A bent 25 mm steel tube carries the lower frame of the wheelchair, and this part joins it to the tiller's foot, one on each side. Datum: the tiller's pivot; u is behind it, square to the post, w along the post.

The foot's cheek is flat, with M8 threads at (12, 38) and (18, 100). The tube's middle run crosses at (−31, 87), square to the cheek. The tube is bent before you get it, at 50 mm centre-line radius, and your part has to go on over its end and past the bends.

On a 35° flight each side takes 0.8 kN down the post and 0.7 kN rearward, acting on the tube's end at u 122. The tube unit must come off for repair. Outdoor use, 600 a year.

Because the load sits 153 mm behind the tube's middle run, the ear mainly has to resist twisting. About the middle of the two screws the forces give roughly 97 N m. The screws are 62 mm apart, so with the direct load the worse one takes about 2 kN. On 4 mm plate that is 2,000 / (8 × 4) = 62 MPa of bearing pressure.

A flat triangle in 4 mm S355 joins the three points directly. It is laser-cut, with 11 mm radii round the 9 mm screw holes and a 19 mm radius round the tube.

The tube's hole is 25.8 mm, wide enough to pass the bends. It is set 0.35 mm high, so that the tube lies in its bottom, where the load presses it, and is welded there. About 6 mm of metal remains round the hole. The ear is powder-coated together with the tube, and two screws in each ear release the unit.

The model, in FreeCAD:

```python
"""Support ear."""

import math
import FreeCAD as App
import Part
from FreeCAD import Vector

CLEAR = {3: 3.4, 4: 4.5, 5: 5.5, 6: 6.6, 8: 9, 10: 11}  # ISO 273 medium
FOOT_T = 4
SUPPORT_D = 25
SUPPORT_W = 87
SUPPORT_PATH = [(122, -321), (122, -205), (-31, -135), (-31, 135), (122, 205), (122, 321)]
EAR_SCREWS = ((18, 100), (12, 38))
EAR_PLAY = 0.7


def normals(corners):
    """For a band drawn anticlockwise round circles (x, y, r), the outward direction of each straight run."""
    return [math.atan2(b[1] - a[1], b[0] - a[0]) - math.acos((a[2] - b[2]) / math.dist(a[:2], b[:2])) for a, b in zip(corners, corners[1:] + corners[:1])]


def outline(*corners):
    """The face inside straight runs and arcs round the given circles, upright at the back of the ear."""
    ways = normals(corners)
    on = lambda c, a: Vector(c[0] + c[2] * math.cos(a), FOOT_T / 2, c[1] + c[2] * math.sin(a))
    edges = []
    for k, c in enumerate(corners):
        turn = (ways[k] - ways[k - 1]) % math.tau
        edges.append(Part.Arc(on(c, ways[k - 1]), on(c, ways[k - 1] + turn / 2), on(c, ways[k])).toShape())
        edges.append(Part.LineSegment(on(c, ways[k]), on(corners[(k + 1) % len(corners)], ways[k])).toShape())
    return Part.Face(Part.Wire(edges))


def bore(x, z, r):
    return Part.makeCylinder(r, FOOT_T + 2, Vector(x, -FOOT_T / 2 - 1, z), Vector(0, 1, 0))


def make_support_ear():
    centre = (SUPPORT_PATH[2][0], SUPPORT_W)
    ear = outline((*centre, 19), (*EAR_SCREWS[1], 11), (*EAR_SCREWS[0], 11)).extrude(Vector(0, -FOOT_T, 0))
    # wide enough to pass the bends; the tube lies in its bottom
    ear = ear.cut(bore(centre[0], centre[1] + EAR_PLAY / 2, (SUPPORT_D + EAR_PLAY) / 2 + 0.05))
    for x, z in EAR_SCREWS:
        ear = ear.cut(bore(x, z, CLEAR[8] / 2))
    return ear


result = make_support_ear()
Part.show(result)
```
